We need the upright behind the body that carries the rover's differential bar, two a year.

Datum: the point where the bar's pivot axis, which runs fore and aft, crosses the plane of the rear wall's outer face. The wall is 2 mm thick and ends 86 mm below the axis. It has two 3.4 mm holes for M3x8 screws on the centreline, 95 and 110 mm below. The bar's 8 mm pin runs in two F688 flanged bearings (8 x 16 x 5), whose flanges seat on faces 18 mm apart; the front face lies in the datum plane. The bar is 15 mm high in the middle and lies 2.1 to 8.1 mm in front of the plane. It must stop at 21° either way, where it brings up to 12 N m.

A heading sensor, 9 x 20 mm at its foot, stands on top, 5 mm behind the plane, on two M2 screws 14 mm apart.

I mill it from 6061 in one piece, so that one reamed bore takes both bearings in line. The upright is 22 x 10 mm and the head 18 mm long. The bore is 15.99 mm, a light press, and leaves 3 mm of wall round the bearings.

The stop is a ledge 40 mm wide and 6 mm thick, with its top 15.7 mm below the axis. At 21° the bar's underside meets the ledge's edge 24 mm along the bar, so 12 N m gives 500 N. The ledge overhangs the upright by 9 mm, and its root sees about 43 MPa in bending. It reaches 7.5 mm forward to get under the bar.

Three 10 mm holes lighten the upright, which stays near 17 MPa beside them. The two M3 screws are 15 mm apart and take about 800 N each at the stop. They hold that in shear, but the joint may slip in the wall's holes.

The part in CadQuery (millimetres):

```python
"""Post. The bar's underside meets the edges of the ledge at the ends of its swing.

X points forward, Y left and Z up; the brief's datum lies at (-141, 0, 56).
"""

from math import cos, radians, sin
import cadquery as cq

PIVOT_BEARING, SHIM_T = (8, 16, 5, 18, 1.1), 1  # F688: bore, outside, width, flange and its thickness
FLANGE = PIVOT_BEARING[4]
PRESS = 0.01
LEAD_IN = 0.3
POST_FACE = -141
BAR_H = 15
BAR_T = 6
BAR_SWING = 21
BAR_AT = (POST_FACE + FLANGE + SHIM_T + BAR_T / 2, 56)
LEDGE_HALF, POST_HEAD = 20, 18  # the bar's stop, and the length of the head that holds its two bearings
POST_W, POST_T, POST_TOP, POST_SCREWS, HEADING_SCREWS = 22, 10, 67, (-54, -39), (-7, 7)
TRAY_X = (POST_FACE, 255)


def blind(d, depth, at, tap):
    """A drilled hole with its point, going down; below the thread, the pilot hole runs on."""
    r = (d - tap) / 2
    end = depth + 2 * tap
    return (
        cq.Workplane("XZ", origin=at)
        .polyline([(0, 0), (d / 2, 0), (d / 2, -depth), (r, -depth), (r, -end), (0, -end - 0.6 * r)])
        .close()
        .revolve(360, (0, 0), (0, 1))
    )


face, z = TRAY_X[0], BAR_AT[1]
ledge = z - (BAR_H / 2 + LEDGE_HALF * sin(radians(BAR_SWING))) / cos(radians(BAR_SWING))
half = [
    (POST_W / 2, POST_SCREWS[0] - 6),
    (POST_W / 2, ledge - 6),
    (LEDGE_HALF, ledge - 6),
    (LEDGE_HALF, ledge),
    (POST_W / 2, ledge),
    (POST_W / 2, POST_TOP),
]
front = cq.Workplane("YZ", origin=(face, 0, 0))

# The post, rounded where the ledge leaves it
part = (
    front.polyline(half + [(-y, h) for y, h in half[::-1]])
    .close()
    .extrude(-POST_T)
    .edges("|X")
    .filter(lambda e: abs(e.Center().y) < LEDGE_HALF - 1 and ledge - 7 < e.Center().z < ledge + 1)
    .fillet(3.2)
)

# The ledge and the head
part = part.union(
    cq.Workplane("YZ", origin=(face, 0, ledge - 3)).rect(2 * LEDGE_HALF, 6).extrude(7.5)
).union(
    cq.Workplane("YZ", origin=(face, 0, z)).rect(POST_W, 2 * (POST_TOP - z)).extrude(-POST_HEAD)
)

# The bearings' reamed bore, with a lead-in at each end
part = (
    part.copyWorkplane(front)
    .pushPoints([(0, z)])
    .hole(PIVOT_BEARING[1] - PRESS, POST_HEAD)
    .edges("%CIRCLE")
    .edges(cq.selectors.RadiusNthSelector(-1))
    .chamfer(LEAD_IN)
)

part = part.copyWorkplane(front).pushPoints([(0, h) for h in POST_SCREWS]).hole(3, POST_T)
part = part.copyWorkplane(front).pushPoints([(0, h) for h in (-18, 0, 18)]).hole(10, POST_T)
for y in HEADING_SCREWS:
    part = part.cut(blind(2, 4.5, (face - POST_T / 2, y, POST_TOP), 0.4))

result = part
```
